Ten times a year we need a stand for a small radio aerial inside a robot.

Take the plate's top as zero height and a 3.2 mm hole in the plate as the centre. A second hole, 3.4 mm, lies 8 mm to its right. The plate is 2 mm thick and can be reached from below before the robot is closed.

The aerial is a board 50 mm wide, 26 mm high and 1.6 mm thick, weighing 5 g. It stands upright and looks forward, its middle 63 mm above the plate and its back 4 mm ahead of the centre. It has two 2.4 mm holes on its upright centreline, 9 mm above and below the middle. Two coaxial sockets stand out 2.5 mm behind it, 11.5 mm either side of that line and 3 mm above the lower edge. Allow 5 N from their leads.

No metal may stand near the aerial, apart from small screws. Circuit boards lie 6 mm above the plate: one begins 9 mm ahead of the centre, another 9 mm behind it and 5 mm to its left.

Metal is ruled out beside the aerial, and ten a year don't pay for a mould, so the mast is printed in PA12 powder.

It is a plain column, 8 x 8 mm and 76 mm high, level with the aerial's top edge. The 8 mm depth puts the aerial's back 4 mm ahead of the centre and leaves 5 mm to the board ahead. The 8 mm width stays about 6 mm clear of the coaxial sockets.

The leads' 5 N at 53 mm height give 5 × 53 / 85 mm³ = 3 MPa at the bottom, little for this nylon. A foot 22 mm wide and 4 mm thick, with 4 mm fillets, steadies the column sideways.

One tapping screw from below holds it, in a 2.3 mm pilot hole 9 mm deep. A 3 mm peg in the second hole stops it turning, so the aerial keeps its aim. The peg is 1.8 mm long and doesn't come through the plate. Two 1.7 mm holes take the aerial's screws.

The part in CadQuery (millimetres):

```python
"""Aerial mast. Stands on z = 0; the aerial is screwed to its front."""

import cadquery as cq

SHEET = 2
PEG_D = 3
PILOT_22, PILOT_29 = 1.7, 2.3  # for tapping screws in nylon
LOWER_Z = 21
LOWER_TOP = LOWER_Z + SHEET
CHASSIS_POST_L = 45
UPPER_Z = LOWER_TOP + CHASSIS_POST_L
UPPER_TOP = UPPER_Z + SHEET
AERIAL_AT = (34, -49, 133)
AERIAL_H = 26
AERIAL_HOLE_Y = 9
MAST_W, MAST_FOOT, MAST_FOOT_H, MAST_PEG_X = 8, 22, 4, 8
SIDES = (-1, 1)

middle = AERIAL_AT[2] - UPPER_TOP
foot = cq.Workplane("XY").box(MAST_FOOT, MAST_W, MAST_FOOT_H, centered=(True, True, False))
post = cq.Workplane("XY").box(MAST_W, MAST_W, middle + AERIAL_H / 2, centered=(True, True, False))
peg = (
    cq.Workplane("XY")
    .center(MAST_PEG_X, 0)
    .circle(PEG_D / 2)
    .extrude(-(SHEET - 0.2))
    .faces("<Z")
    .edges()
    .chamfer(0.3)
)
pilot = cq.Workplane("XY").circle(PILOT_29 / 2).extrude(9)
aerial_holes = (
    cq.Workplane("XZ")
    .pushPoints([(0, middle + s * AERIAL_HOLE_Y) for s in SIDES])
    .circle(PILOT_22 / 2)
    .extrude(MAST_W / 2, both=True)
)

mast = (
    foot.union(post)
    .edges("|Y")
    .edges(
        cq.selectors.BoxSelector(
            (-MAST_W / 2 - 1, -1, MAST_FOOT_H - 1),
            (MAST_W / 2 + 1, 1, MAST_FOOT_H + 1),
        )
    )
    .fillet(MAST_FOOT_H)
    .union(peg)
    .cut(pilot)
    .cut(aerial_holes)
)

result = mast
```
